We need the flat seat that lies on a log splitter's beam and carries everything that stands on that side. Datum: the beam's mount end and centreline.

- Beam: hollow section 140 mm wide, 1,885 mm long, corner radius 15 mm.
- Two anchor lugs stand 36 to 56 mm off the centreline, from 0 to 340 mm.
- Two guide strips, 745 to 1,745 mm, have their feet 41 to 65 mm off the centreline. The channel between them must stay free of anything that holds them. Their undersides can be reached before the deck goes on the beam.
- A 15 mm knife on the centreline passes down into the beam from 1,615 mm to the nose, and is slid in from the nose.

At a stall the deck carries about 200 kN of pull along its length. It works outdoors, painted over. 600 a year.

The strips reach 65 mm from the centreline, but the beam's flat ends at 55 mm. A plate of the full 140 mm gives them a seat, and over the beam's round corners its edges form a ready groove for the weld.

I take S355, 10 mm thick, laser cut. Across the full width the pull gives 200,000 / 1,400 = 143 MPa. The weakest place is where the last weld slots lie beside the knife's slot: 93 mm remains, so 216 MPa if strips and knife take nothing.

Ten slots of 50 × 16 mm under each strip, 100 mm apart and 53 mm off the centreline, let the strips be welded from below. No bead then enters the channel.

The knife's slot is 15.4 mm wide, round at its inner end and open at the nose, so that the knife slides in. The stress beside the knife's weld will peak well above these figures and has to be tested.

The model, in OpenSCAD:

```openscad
// Deck.

$fn = 96;

BEAM = 140;
BEAM_L = 1885;
DECK_T = 10;
GUIDE_X = 745;
GUIDE_L = 1000;
GUIDE_W = 40;
GUIDE_LEDGE = 5;  // of deck outside each strip, for its fillet
GUIDE_Y = (BEAM - GUIDE_W) / 2 - GUIDE_LEDGE;
REBATE_W = 16;
// for welding the strips from below
PLUG_SLOT = [50, 16];
PLUG_SLOT_Y = GUIDE_Y + REBATE_W / 2;
PLUG_SLOT_PITCH = 100;
PLUG_SLOTS = 10;
KNIFE_X = 1715;
KNIFE_T = 15;
TANG_AHEAD = 100;
TANG_SLOT = KNIFE_T + 0.4;

eps = 0.1;

// Centred, with round ends; length is overall.
module slot(length, width) {
    hull()
        for (side = [-1, 1])
            translate([side * (length - width) / 2, 0])
                circle(d = width);
}

// Open at the beam's nose.
module tang_slot() {
    length = 2 * (BEAM_L - (KNIFE_X - TANG_AHEAD)) + TANG_SLOT;
    translate([BEAM_L, 0, -eps])
        linear_extrude(DECK_T + 2 * eps)
            slot(length, TANG_SLOT);
}

module plug_slots() {
    translate([GUIDE_X + GUIDE_L / 2, 0, -eps])
        linear_extrude(DECK_T + 2 * eps)
            for (i = [0 : PLUG_SLOTS - 1], side = [-1, 1])
                translate([(i - (PLUG_SLOTS - 1) / 2) * PLUG_SLOT_PITCH, side * PLUG_SLOT_Y])
                    slot(PLUG_SLOT[0], PLUG_SLOT[1]);
}

difference() {
    translate([0, -BEAM / 2, 0])
        cube([BEAM_L, BEAM, DECK_T]);
    tang_slot();
    plug_slots();
}
```
